A scanner's stage hangs on an arm that swings about a horizontal shaft. Design the part that holds the shaft's two bearings in the frame.

Distances are along the shaft from the frame's front face, forward positive, mm.

- Frame: 12 thick, 44 mm bore, four M4 threads on a 52 circle.
- Bearings 6904-2Z, shielded (20 x 37 x 9): the front one fills 11.5 to 20.5, the rear one -10.5 to -1.5.
- The front bearing is fixed. The rear one goes in from behind over the shaft, must slide to set its preload by a spring, and is then bonded.
- The shaft's 33 mm flange turns from 21 forward; plaster dust should be kept out there.
- The frame's cover lies from 6.5 to 9 and has a 45 mm hole round this part.
- The arm has a 46 mm hole round this part and a plate from 23.5 forward.
- Load: 25 N at 104 in front of the front bearing's middle.
- Quantity: 1,500 a year.

Two bearings 22 mm apart share 25 N x 104 mm = 2.6 N m, about 120 N at the rear and 145 N at the front. The strength is easy; alignment is what counts. So spigot, flange face and both bores are turned in one chucking, from 6061 bar.

A 43.98 mm spigot centres it in the frame, and a 60 mm flange, 3.5 thick, takes the four screws. The front bearing is pressed into a 36.98 bore against a 1.5 mm lip. Behind it the bore opens to 37.03, so the rear bearing slides until its compound has cured. A 0.5 mm lead-in at the open end starts it.

The lip's opening is 34 mm, half a millimetre clear of the shaft's flange all round. That narrow gap keeps out only coarse dust and crumbs; fine plaster dust passes it. The bearing's shields hold back some of that, but they don't touch the inner ring, so fine dust still creeps in and the need isn't met. The front bearing must change to a 6904-2RS, whose rubbing seals keep the dust out; its size is the same, so this part stays as drawn. Outside diameter stays at 44 in front of the flange too, which leaves 0.5 mm inside the cover's hole, 1 mm inside the arm's and a 3.5 mm wall round the bearings. The four screws have button heads, 2.2 high, which end at 5.7, 0.8 mm short of the cover; cap heads, 4 high, would strike it.

The part in FreeCAD (millimetres):

```python
"""Swing housing, along z with forward positive; the frame's front face is at z = -120."""

import math
import FreeCAD as App
import Part
from FreeCAD import Vector

CLEARANCE = {2: 2.4, 2.5: 2.9, 3: 3.4, 4: 4.5, 5: 5.5}
BEARING_FIT = 0.02
BEARING_SLIP = 0.03
LEAD_IN = 0.5


def polar(radius, angle, centre=(0, 0)):
    return (centre[0] + radius * math.cos(math.radians(angle)), centre[1] + radius * math.sin(math.radians(angle)))


def circle_of(radius, count, start=0, centre=(0, 0)):
    return [polar(radius, start + 360 * k / count, centre) for k in range(count)]


FRAME_BACK, FRAME_T = -132, 12
FRAME_FACE = FRAME_BACK + FRAME_T
SWING_BEARING = (20, 37, 9)  # 6904
SWING_SPAN = 22
LIP = 1.5
SWING_NOSE, SWING_HOUSING_D, SWING_FLANGE_D, SWING_FLANGE_T, SWING_BOLT_R = -98, 44, 60, 3.5, 26
SWING_SEAT = SWING_NOSE - LIP
SWING_END = SWING_SEAT - SWING_SPAN - SWING_BEARING[2]


def at_height(z, points):
    return [Vector(p[0], p[1], z) for p in points]


def turned(*profile):
    """A solid of revolution about z through (radius, z)."""
    points = [Vector(r, 0, z) for r, z in profile]
    section = Part.Face(Part.makePolygon(points + points[:1]))
    return section.revolve(Vector(0, 0, 0), Vector(0, 0, 1), 360)


SWING_BOLTS = circle_of(SWING_BOLT_R, 4, 45)


def housing_profile(bearing, outside, flange, nose, end, flange_from, flange_to):
    """A bearing housing: a tight seat against the lip at its nose, and a sliding bore from its open end."""
    bore, slip, r, seat = (bearing[1] - BEARING_FIT) / 2, (bearing[1] + BEARING_SLIP) / 2, outside / 2, nose - LIP - bearing[2]
    return [
        (slip + LEAD_IN, end), (r - LEAD_IN, end), (r, end + LEAD_IN), (r, flange_from), (flange / 2 - 0.3, flange_from), (flange / 2, flange_from + 0.3),
        (flange / 2, flange_to), (r, flange_to), (r, nose - LEAD_IN), (r - LEAD_IN, nose), (bore - LIP, nose), (bore - LIP, nose - LIP), (bore, nose - LIP),
        (bore, seat), (slip, seat - LEAD_IN), (slip, end + LEAD_IN),
    ]


SWING_HOUSING = housing_profile(SWING_BEARING, SWING_HOUSING_D - 0.02, SWING_FLANGE_D, SWING_NOSE, SWING_END, FRAME_FACE, FRAME_FACE + SWING_FLANGE_T)

housing = turned(*SWING_HOUSING)
for p in at_height(FRAME_FACE + SWING_FLANGE_T, SWING_BOLTS):
    housing = housing.cut(Part.makeCylinder(CLEARANCE[4] / 2, SWING_FLANGE_T, p, Vector(0, 0, -1)))

result = housing
Part.show(result)
```
